On the back of a toy robot, a child's thumb moves this button, which works a small slide switch behind the wall. Taking the switch's top face and the middle of its travel as datum, the lever is 4 mm long in the sliding direction, 3 wide and 4 high and moves 2 mm each way, while the wall lies from 4.7 to 6.1 mm above that face and has a slot 9.6 mm long and 5.0 wide. Between switch and wall there is a channel 6 mm wide and over 20 long; the lever needs about 2 N, the button must not come out or leave the slot open, and the yearly number is 100,000.

The wall itself can keep the button in, so it needs no fastening. A plate 14.2 x 5.5 mm lies under the wall with 0.4 mm to spare. At either end of the travel it still reaches 5.1 mm from the middle on its short side, and the slot ends at 4.8, so the slot is always covered.

The thumb piece is 5 x 4.6 mm. With 4 mm of travel it sweeps 9 mm of the slot's 9.6, so the switch's own stops end the movement. It stands 0.9 mm proud of the wall, and three ribs add 0.4 for grip.

Underneath, a 4.06 x 3.06 mm pocket fits over the lever with hardly any lost motion. Red ABS makes the one control easy to see, and the piece leaves a plain two-part mould.

CAD program (CadQuery, mm):

```python
"""Switch slider. Trapped between the switch and the wall. z = 0 is the switch's top face; x is the way that it slides."""

import cadquery as cq

DRAFT = 1.0
SLIP = 0.06

foot = cq.Workplane("XY", origin=(0, 0, 3.1)).rect(6.2, 5.2).extrude(-2, taper=DRAFT)
flange = cq.Workplane("XY", origin=(0, 0, 3.1)).rect(14.2, 5.5).extrude(1.2, taper=DRAFT)
knob = cq.Workplane("XY", origin=(0, 0, 4.3)).rect(5, 4.6).extrude(2.7, taper=DRAFT)
ribs = (
    cq.Workplane("XY", origin=(0, 0, 7))
    .pushPoints([(x, 0) for x in (-1.8, 0, 1.8)])
    .rect(0.9, 4.2)
    .extrude(0.4, taper=DRAFT)
)
pocket = cq.Workplane("XY").rect(4 + SLIP, 3 + SLIP).extrude(4)

slider = foot.union(flange).union(knob).union(ribs).cut(pocket)

result = slider
```
